What keeps a main blade on this model helicopter is an M4 cap screw, with a head 7 mm in diameter, in the end of an 8 mm shaft. The head is too small to catch the thrust race round the shaft, so a part is needed between them. The race's end washer is flush with the shaft's end, has an 8 mm bore and is 15.8 mm in outside diameter. The blade pulls it outward with 2.05 kN at full rotor speed. The blade grip turns round the part with a bore of 16.3 mm, and must not rub on it. Oil and damp get in. Each machine has two such places, so 1,000 a year.

The pull has to cross from a ring that starts at 8 mm diameter to a screw head of 7 mm. A thick steel washer does it, turned and parted off in free-cutting 11SMnPb30 and oiled against damp.

The outside is 12.7 mm, a standard bar size. It covers the race's washer by 2.35 mm all round, a pressure of 2,050 / 76 = 27 MPa, and stays 1.8 mm clear of the grip. The bore is 4.1 mm for the screw, with a 45° countersink to 4.8 mm diameter on the sloped side, where the head sits. The fillet under an M4 cap screw's head can reach 4.7 mm in diameter, 0.6 mm more than the bore, so on a sharp edge the head would ride on the edge, not seat flat, and could lose its grip as the edge gives. The countersink leaves the head a seat about 1 mm wide.

Thickness is settled by bending between race and screw head. At 2 mm, clamped under the tight screw and loaded at the middle of the race's contact, the stress is roughly 230 MPa; shear round the head is 2,050 / (π x 7 x 2) = 47 MPa. Drawn bar of this steel bears both. Towards the rim the bending falls away, so the outer face slopes down from 2 mm to 0.8 mm at the edge.

The model, in FreeCAD:

```python
"""Safety washer."""

import FreeCAD as App
import Part
from FreeCAD import Vector

piece = Part.makeCylinder(12.7 / 2, 0.8)
piece = piece.fuse(Part.makeCone(12.7 / 2, 8 / 2, 2 - 0.8, Vector(0, 0, 0.8)))
piece = piece.cut(Part.makeCylinder(4.1 / 2, 2))

# The countersink, from 4.8 to 4.1, clears the fillet under the screw's head.
piece = piece.cut(Part.makeCone(4.1 / 2, 4.8 / 2, 2 - 1.65, Vector(0, 0, 1.65)))

result = piece.removeSplitter()
Part.show(result)
```
